The moving half of a tilt stage rolls ±10° about an axis above it and carries a second stage. Radii and depths are from that axis; x is the direction of swing, y lies along the axis.

Requirements:
- Flat top at depth 76. The stage above is held by M4 screws at (±25, ±25) that enter 6 mm, and by 3 mm dowels at (±22, 0).
- Two curved rails, 8.5 mm square, inner radius 85, hang underneath with their grooves facing inward at y = ±20.5. Their M4 threads are at x = ±15.5, y = ±25.5. Under the screws at (±25, ±25) they are hollowed, 6.4 mm across and down to depth 83.
- One rail must be adjustable sideways to remove play.
- A gear sector 19.5 mm wide seats at radius 84, held by four M3 screws at ±12.1°, y = ±6.8.
- Fixed parts below begin at radius 94.9 beyond |y| = 19, and at 85 for |y| from 10.5 to 19.
- A stop strip is screwed on at x = ±27, depth 85, on one side and brings 300 N.
- A degree scale must be readable from the other side.
- Total load 40 N; 500 a year.

Both rail seats and the sector seat share the tilt axis, so they are milled from one zero in a block of 6061-T6, 65 mm square. The underside follows radius 94.5, leaving 0.4 mm over the fixed half.

The rail seats lie at radius 85, with 9 mm of metal above them at the centre. One rail backs straight onto its skirt. Behind the other the channel is 0.5 mm wider, and two M4 set screws through the 3 mm skirt at x = ±21 push that rail inward until the play is gone. Its fixing screws come from above, sunk 5 mm so that the top stays flat.

Between the rails the underside rises to radius 84.5, which keeps it 0.5 mm off the fixed rails. The dowel holes are 2.98 mm, so the pins stay in this part when the upper stage is lifted off.

The block is anodised black and then engraved, so the degree lines show bright.

CAD program (build123d, mm):

```python
"""Lower table."""

from math import asin, cos, degrees, pi, radians, sqrt, tan
from build123d import *

CLEAR = {3: 3.4, 4: 4.5, 6: 6.6}
COUNTERBORE = {3: 6, 4: 8, 6: 11}
EDGE = 0.5
TICK_DEPTH, TICK_VEE = 0.15, 60  # lines 0.17 wide
TICK_HALF = TICK_DEPTH * tan(radians(TICK_VEE / 2))
GRID = 25  # the M4 holes for the stage above lie this far from the middle in x and y
DOWEL_D = 3
DOWEL_R = 22
DOWEL_FIT = 0.02
DIAL_Z = 24
DIAL_H = 8
SIDE, STAGE_H, CORNER, SEAM_GAP = 65, 26, 2, 0.4
HALF = SIDE / 2
PIVOT_H = 50  # the three axes meet this far above the top table
RAIL = 8.5
RAIL_GAP = 1.5
RACE_Y = 19.75
RAIL_SCREW_X, RAIL_SCREW_Y, RAIL_SINK = 15.5, 5, 5
ROLLERS = 8
ROLLER_PITCH = 6
PRELOAD_X, PRELOAD_GAP = 21, 0.5
TABLE_CIRCLE = 50  # four M4
MODULE = 0.6
SECTOR_W = 19.5
SECTOR_SCREW_X, SECTOR_SCREW_Y = 16.3, 6.8  # where the radial holes come out on top
WORM_H = 8
LOCK_X = 27
STRIP_SLOT = 4.3
LUG_SPAN = 10.8
OUTER_Y, INNER_Y = RACE_Y + RAIL_GAP / 2, RACE_Y - RAIL_GAP / 2  # grooved faces of the rails
PIVOT_Z = DIAL_Z + DIAL_H + 2 * STAGE_H + PIVOT_H


def four(x, y):
    return [(-x, -y), (x, -y), (x, y), (-x, y)]


def under(radius, x):
    """Height of an arc about the pivot, at x."""
    return -sqrt(radius**2 - x**2)


class Stage:
    """Heights and radii of one tilt stage, from the pivot that both share."""

    def __init__(self, name, depth, seam, worm_d, tilt, corner_thread, hollow, heading, flat_side):
        self.name, self.seam, self.worm_d, self.tilt = name, seam, worm_d, tilt
        self.corner_thread, self.hollow, self.flat_side = corner_thread, hollow, flat_side
        self.place = Location((0, 0, PIVOT_Z), (0, 0, heading))
        self.top, self.floor = -depth, -depth - STAGE_H
        self.worm_z = self.floor + WORM_H
        self.wheel = -self.worm_z - worm_d / 2  # pitch radius of the sector
        self.teeth = round(2 * self.wheel / MODULE)  # on the whole circle
        self.helix = asin(MODULE / worm_d)
        self.lead = pi * MODULE / cos(self.helix)
        self.race = seam - 1 - RAIL / 2
        self.back = self.race - RAIL / 2 - 1  # seat of the sector
        self.ridge = self.wheel + 2 * MODULE
        self.slot = seam - 4
        self.slot_angle = tilt + degrees((LUG_SPAN - STRIP_SLOT) / 2 / self.slot)
        self.screw_angle = degrees(asin(SECTOR_SCREW_X / sqrt(depth**2 + SECTOR_SCREW_X**2)))
        self.rollers = [degrees((i - (ROLLERS - 1) / 2) * ROLLER_PITCH / self.race) for i in range(ROLLERS)]
        self.cage_angle = self.rollers[-1] + 1
        self.ticks = [(a, 2 if a % 5 else 3.3 if a else 4.2) for a in range(-tilt - 7, tilt + 8)]
        # Steps across the table's underside and the cradle's top: radius, from y, to y
        self.channels = [(self.race - RAIL / 2, -OUTER_Y - RAIL - PRELOAD_GAP, OUTER_Y + RAIL),
                         (self.back + 0.5, -OUTER_Y, OUTER_Y),
                         (self.back, -SECTOR_W / 2 - 0.25, SECTOR_W / 2 + 0.25)]
        self.ledges = [(self.race + RAIL / 2, INNER_Y - RAIL, HALF), (seam + SEAM_GAP, INNER_Y, HALF)]


LOWER = Stage("Lower", PIVOT_H + STAGE_H, seam=94.5, worm_d=11.6, tilt=10, corner_thread=4, hollow=7, heading=-90, flat_side=180)
DOWN = (Align.CENTER, Align.CENTER, Align.MAX)
FRONT = (90, 0, 0)
BELOW = (180, 0, 0)


def holes(points, facing, *steps):
    """Stepped holes in a face that looks the given way; each step is (diameter, depth)."""
    with Locations([Location(p, facing) for p in points]):
        for d, depth in steps:
            Cylinder(d / 2, depth, align=DOWN, mode=Mode.SUBTRACT)


def band(r0, r1, y0, y1):
    """A ring about the pivot axis."""
    with BuildPart() as ring:
        with BuildSketch(Plane.XZ.offset(-y1)):
            Circle(r1)
            Circle(r0, mode=Mode.SUBTRACT)
        extrude(amount=y1 - y0)
    return ring.part


def engrave(places_and_lengths):
    """Vee lines, each along the z of its place; x is square to the face."""
    for length in sorted({length for _, length in places_and_lengths}):
        with BuildPart(mode=Mode.PRIVATE) as line:
            with BuildSketch():
                Polygon((TICK_DEPTH, 0), (0, TICK_HALF), (-TICK_DEPTH, 0), (0, -TICK_HALF))
            extrude(amount=length)
        with Locations([place for place, long in places_and_lengths if long == length]):
            add(line.part, mode=Mode.SUBTRACT)


def sector_screws(s, radius):
    return [Rot(Y=a) * Location((0, y, -radius), BELOW) for a, y in four(s.screw_angle, SECTOR_SCREW_Y)]


s = LOWER

with BuildPart() as table:
    with BuildSketch(Plane.XY.offset(s.top)):
        RectangleRounded(SIDE, SIDE, CORNER)
    extrude(amount=-STAGE_H)
    chamfer(table.edges().group_by(Axis.Z)[-1], EDGE)
    for radius, y0, y1 in [(s.seam, -HALF, HALF), *s.channels]:
        add(band(radius, 2 * s.seam, y0, y1), mode=Mode.SUBTRACT)
    with Locations((0, 0, s.top)):
        Hole(6 / 2)
        with Locations(four(GRID, GRID)):
            Hole(s.corner_thread / 2)
        with PolarLocations(TABLE_CIRCLE / 2, 4, 45):
            Hole(4 / 2)
        with Locations(four(RAIL_SCREW_X, OUTER_Y + RAIL_SCREW_Y)):
            CounterBoreHole(CLEAR[4] / 2, COUNTERBORE[4] / 2, RAIL_SINK)
        if s is LOWER:
            with PolarLocations(DOWEL_R, 2):
                Hole((DOWEL_D - DOWEL_FIT) / 2)
    with Locations(sector_screws(s, s.back)):
        Hole(3 / 2)
    # The M3 pair goes through both skirts, and the stop strip takes it at +y; the M4 pair is at -y only
    holes([(x, -HALF, under(s.race, x)) for x in (-LOCK_X, LOCK_X)], FRONT, (3, SIDE))
    holes([(x, -HALF, under(s.race, x)) for x in (-PRELOAD_X, PRELOAD_X)], FRONT, (4, RAIL))
    engrave([(Rot(Y=a) * Pos(0, -HALF, -s.seam) * Rot(Z=90), length) for a, length in s.ticks])

result = table.part
```
